A remote-controlled tracked mower carries its frame on two track beams. This part joins frame to beam at the rear, one each side, 600 a year.

Datum: the centre of the frame rail's underside, which is 38 mm wide. The beam's upright wall stands 147 mm outboard and offers a face from about 215 to 335 mm below the datum. The part's centre line must lean 31° from the vertical, because a cage foot lies on its upper side. That foot's M10 bolt crosses the line squarely, 52 mm from the datum, inside a welded-in sleeve of 15.9 mm diameter. A gearbox plate is welded to the part's rear face.

The track pushes up with 1.5 kN on the steepest climb, 202 mm outboard of the datum. Double that for bumps. Expect mud and wet grass.

The load bends the part sideways, and the bolt hole sits near the top where the moment is high. I use S355 box tube, 31.75 x 44.45 x 3 mm, mitred at both ends on the saw and drilled in a jig.

The length follows from the gap: 147 / sin 31° = 285 mm. The 31.75 mm side lies in the plane of the lean. Its mitred top is 31.75 / cos 31° = 37 mm wide, so it stays on the 38 mm rail. Its lower end is 62 mm tall, which gives a long weld on the beam.

The 16 mm hole for the sleeve is the weakest section. There 3 kN x 175 mm = 525 N m acts on about 2,430 mm³, or 216 MPa. That is too near the yield of mild steel, while S355 leaves a factor of 1.6. The leg is powder coated with the frame after welding.

The model, in CadQuery:

```python
"""Rear leg. The origin is the datum on the rail's underside; z runs down the leg's centre line, and x points out of its upper side."""

import math
import cadquery as cq

LEG = (31.75, 44.45, 3)
CRUSH_HOLE = 16
WIDTH = 1400
TRACK_W = 180
TRACK_X = (WIDTH - TRACK_W) / 2
BEAM_W = 110
RAIL_X = 408
LEG_ANGLE = 31
LEG_L = (TRACK_X - BEAM_W / 2 - RAIL_X) / math.sin(math.radians(LEG_ANGLE))
CAGE_LEG_BOLT = 52


def sawn(section, length, start=0, end=0):
    """Box tube along z from 0, with its ends mitred across x."""
    w, h, wall = section
    blank = cq.Workplane("XY", origin=(0, 0, -2 * w))
    outer = blank.rect(w, h).extrude(length + 4 * w).edges("|Z").fillet(2 * wall)
    inner = (
        blank.rect(w - 2 * wall, h - 2 * wall)
        .extrude(length + 4 * w)
        .edges("|Z")
        .fillet(wall)
    )
    start_rise = w * math.tan(math.radians(start))
    end_rise = w * math.tan(math.radians(end))
    side = (
        cq.Workplane("XZ")
        .polyline(
            [
                (-w, -start_rise),
                (w, start_rise),
                (w, length + end_rise),
                (-w, length - end_rise),
            ]
        )
        .close()
        .extrude(h, both=True)
    )
    return outer.cut(inner).intersect(side)


def make_front_leg():
    return sawn(LEG, LEG_L, start=LEG_ANGLE, end=LEG_ANGLE - 90)


def make_rear_leg():
    bolt_hole = (
        cq.Workplane("YZ", origin=(0, 0, CAGE_LEG_BOLT))
        .circle(CRUSH_HOLE / 2)
        .extrude(60, both=True)
    )
    return make_front_leg().cut(bolt_hole)


result = make_rear_leg()
```
